When a contactor closes, its laminated core is thrown back against the rear cover. Two buffers share that blow.
- The core's back is flat, 56 mm wide and 16 mm high. Its outer legs, 8 mm wide, are centred 24 mm either side of the middle, and the blow comes down through them.
- The core's back stands 1.5 mm in front of the cover's inner face. The cover is 3 mm thick there and may be recessed by up to 1 mm.
- Energy per closing is about 25 mJ for the pair; peak force should stay under 200 N.
- Springs hold the core on the buffers with 34 N.
- The iron may reach 93 °C.
- 600,000 pieces a year, placed by hand from the front of the open cover.

The springs go on pressing with 34 N during the blow, so a limit of 200 N leaves 166 N to stop the core. Stopping 25 mJ then needs at least 0.30 mm of give beyond the springs' own squeeze, since the energy is half of force times travel. A 2 mm strip of 50 Shore A rubber should give about 0.3 mm at 160 N, or 533 N/mm, which is an estimate to be tested. At that stiffness the blow adds √(2 x 25 x 533) = 163 N to the 34 N: a peak of 197 N. That is under the limit with almost nothing to spare, so the test must measure the peak force as well.

Each buffer is 6 x 16 mm: as long as the core is high, and narrower than the 8 mm leg it sits behind, so the blow goes straight from leg to rubber. At 197 N the pair carries 197 / (2 x 96) = 1.0 MPa.

NBR suits the warm iron. The piece is a plain rectangle with 0.5 mm corners, die cut from self-adhesive sheet, so placing it is one press of the thumb. With 1.5 mm of room, it needs a recess of 0.5 mm in the cover.

The part in OpenSCAD (millimetres):

```openscad
// Rubber buffer. Takes the closing blow behind the core; 50 Shore A

$fn = 96;

STACK = 16;
RUBBER_W = 6;
RUBBER_T = 2;
RUBBER_R = 0.5;

module rounded(width, height, radius) {
    offset(r = radius)
        square([width - 2 * radius, height - 2 * radius], center = true);
}

linear_extrude(height = RUBBER_T)
    rounded(RUBBER_W, STACK, RUBBER_R);
```
